- Short pipe that carries a pressure regulator and its gauge on the side of a table frame, and leads their air into the frame.
- Datum: the flat face of a steel block, with a G1/4 thread 9.1 mm deep.
- Outer end: a swivel union to ISO 8434-1 L12, with an M18 x 1.5 nut, a 24° cone and a 12 mm tube end.
- The regulator should stay close to the frame. The pipe may stand out at most 25 mm from the datum.
- Someone may lean on the regulator's knob with 200 N, up to 78 mm from the datum.
- There is no room for a spanner around the pipe once its union thread is cut.
- Dry air at 6 bar, low flow; in plain view.
- 300 a year.

With no room for spanner flats, the pipe is tightened from inside. Its bore is a 6 mm hexagon from the inner end to the union's socket, which takes a key and also carries the air.

The body is 18 mm across and stands out 17 mm. Its outer 10 mm carry the M18 x 1.5 thread. A 12 mm socket, 7 mm deep, opens through the 24° cone to 14.3 mm and takes the union's tube end. The other end is a 7 mm G1/4 stud. Its first 2 mm are relieved to 11.2 mm, so that the shoulder pulls flat against the block.

That relief is the weakest section, with a modulus of 124 mm³ after the bore. The bending stress is 200 x 80 / 124 = 129 MPa, about two thirds of the proof stress of 303 stainless. This grade turns and broaches well, and needs only passivation to stay bright. Thread sealant closes the G1/4 joint.

CAD program (CadQuery, mm):

```python
"""Supply pipe."""

from math import radians, sqrt, tan
import cadquery as cq

G14 = 13.16
FITTING_L = 7
PIPE_D, PIPE_L = 18, 17
PIPE_BORE = 6
PIPE_RELIEF_D = 11.2
PIPE_RELIEF_W = 2
PIPE_LEAD = 0.9
SOCKET_D = 12
SOCKET_MOUTH = 14.3
SOCKET_H = 7
SOCKET_ANGLE = 24
SOCKET_CONE_H = (SOCKET_MOUTH - SOCKET_D) / 2 / tan(radians(SOCKET_ANGLE / 2))

pipe = (
    cq.Workplane("XY")
    .circle(PIPE_D / 2)
    .extrude(PIPE_L)
    .faces("<Z")
    .workplane()
    .circle(PIPE_RELIEF_D / 2)
    .extrude(PIPE_RELIEF_W)
    .faces("<Z")
    .workplane()
    .circle(G14 / 2)
    .extrude(FITTING_L - PIPE_RELIEF_W)
    .faces("<Z or >Z")
    .edges()
    .chamfer(PIPE_LEAD)
)

bore = (
    cq.Workplane("XY", origin=(0, 0, -FITTING_L))
    .polygon(6, 2 * PIPE_BORE / sqrt(3))
    .extrude(FITTING_L + PIPE_L)
)

socket = (
    cq.Workplane("XZ")
    .polyline(
        [
            (0, PIPE_L - SOCKET_H),
            (SOCKET_D / 2, PIPE_L - SOCKET_H),
            (SOCKET_D / 2, PIPE_L - SOCKET_CONE_H),
            (SOCKET_MOUTH / 2, PIPE_L),
            (0, PIPE_L),
        ]
    )
    .close()
    .revolve(360, (0, 0, 0), (0, 1, 0))
)

result = pipe.cut(bore).cut(socket)
```
